This bar carries the head of a two-finger bench gripper. Positions are from the middle of its length and from its front face.
- Front: two servo mounts, each 35 mm wide and centred 90.3 mm to either side. Each is held by two M5 screws, 8 mm either side of its centre, at the bar's mid height.
- Underneath: two brackets at 45 mm to either side, one M8 screw each, 19 mm behind the front face.
- Top: a stuck-on sensor board, 45 × 34.5 mm, centred 18 mm behind the front face.
- Load: a stalled finger puts 53 N vertically on its mount, 157 mm ahead of the front face.
- The mounts are 42 mm tall; the bar should be no taller.
- Dry laboratory. Five a year.

Six screws enter this bar from two faces, and only five bars are needed a year. A T-slot profile takes slot nuts anywhere along its length, so one saw cut replaces all drilling and tapping. I use 38.1 mm square profile in 6063-T6. Its slots are 8.2 mm wide and accept nuts for both M5 and M8.

The section is within the 42 mm height, and its top is deep enough for the 34.5 mm sensor board. The centre line of the underside falls at 19.05 mm, where the brackets want their screws.

The length follows from the mounts: 2 × (90.3 + 17.5) = 215.6 mm, so I cut 216 mm. A stalled finger twists the bar about its own middle with 53 × 0.176 = 9.3 N m, over only the 45 mm between mount and bracket. The ends stay open, because the nuts slide in there.

The model, in FreeCAD:

```python
"""Rail, drawn on end: its length runs along z from one end at z = 0, and x = y = 0 is the middle of the section. All four sides are alike, so any can be the front."""

import math

import FreeCAD as App
import Part
from FreeCAD import Vector

PROFILE, PROFILE_R, PROFILE_BORE = 38.1, 3.2, 6.8
SLOT_W, SLOT_LIP, SLOT_ROOM, SLOT_FLOOR, SLOT_FLOOR_W, SLOT_R = 8.2, 3.2, 16, 6.6, 9.2, 0.8
VOID, VOID_AT, VOID_R = 6.6, 13.5, 2
GROOVES_AT, GROOVE_W, GROOVE_DEPTH = (14.5, 8.5), 1.6, 0.4
RAIL_L = 216


def turned(points, quarters):
    """Points turned about the origin by so many right angles."""
    for _ in range(quarters):
        points = [(-p[1], p[0], *p[2:]) for p in points]
    return points


def rounded_outline(corners):
    """A face from corners (x, y) or (x, y, radius)."""
    points = [Vector(c[0], c[1], 0) for c in corners]
    bends = []  # the points where the outline enters and leaves each corner, with the arc's middle between
    for i, corner in enumerate(corners):
        point = points[i]
        if len(corner) < 3:
            bends.append([point])
            continue
        radius = corner[2]
        back = points[i - 1] - point
        ahead = points[(i + 1) % len(points)] - point
        back.normalize()
        ahead.normalize()
        half_angle = back.getAngle(ahead) / 2
        inward = back + ahead
        inward.normalize()
        reach = radius / math.tan(half_angle)
        middle = radius / math.sin(half_angle) - radius
        bends.append([point + back * reach, point + inward * middle, point + ahead * reach])
    edges = []
    for i, bend in enumerate(bends):
        if len(bend) == 3:
            edges.append(Part.Arc(*bend).toShape())
        edges.append(Part.LineSegment(bend[-1], bends[(i + 1) % len(bends)][0]).toShape())
    return Part.Face(Part.Wire(edges))


def profile_outline():
    """Corners of the T-slot profile: one face with its slot and grooves, four times round."""
    top, lip = PROFILE / 2, PROFILE / 2 - SLOT_LIP
    half = [*[p for at in GROOVES_AT for p in ((at + GROOVE_W / 2, top), (at, top - GROOVE_DEPTH), (at - GROOVE_W / 2, top))],
            (SLOT_W / 2, top, SLOT_R), (SLOT_W / 2, lip), (SLOT_ROOM / 2, lip),
            (SLOT_ROOM / 2, SLOT_FLOOR + (SLOT_ROOM - SLOT_FLOOR_W) / 2), (SLOT_FLOOR_W / 2, SLOT_FLOOR)]
    face = [(top, top, PROFILE_R), *half, *[(-p[0], *p[1:]) for p in reversed(half)]]
    return [p for k in range(4) for p in turned(face, k)]


rail = rounded_outline(profile_outline()).extrude(Vector(0, 0, RAIL_L))
rail = rail.cut(Part.makeCylinder(PROFILE_BORE / 2, RAIL_L))

void = rounded_outline(turned([(VOID / 2, VOID / 2, VOID_R)], 0)
                       + turned([(VOID / 2, VOID / 2, VOID_R)], 1)
                       + turned([(VOID / 2, VOID / 2, VOID_R)], 2)
                       + turned([(VOID / 2, VOID / 2, VOID_R)], 3)).extrude(Vector(0, 0, RAIL_L))
for x in (-VOID_AT, VOID_AT):
    for y in (-VOID_AT, VOID_AT):
        rail = rail.cut(void.translated(Vector(x, y, 0)))

result = rail
Part.show(result)
```
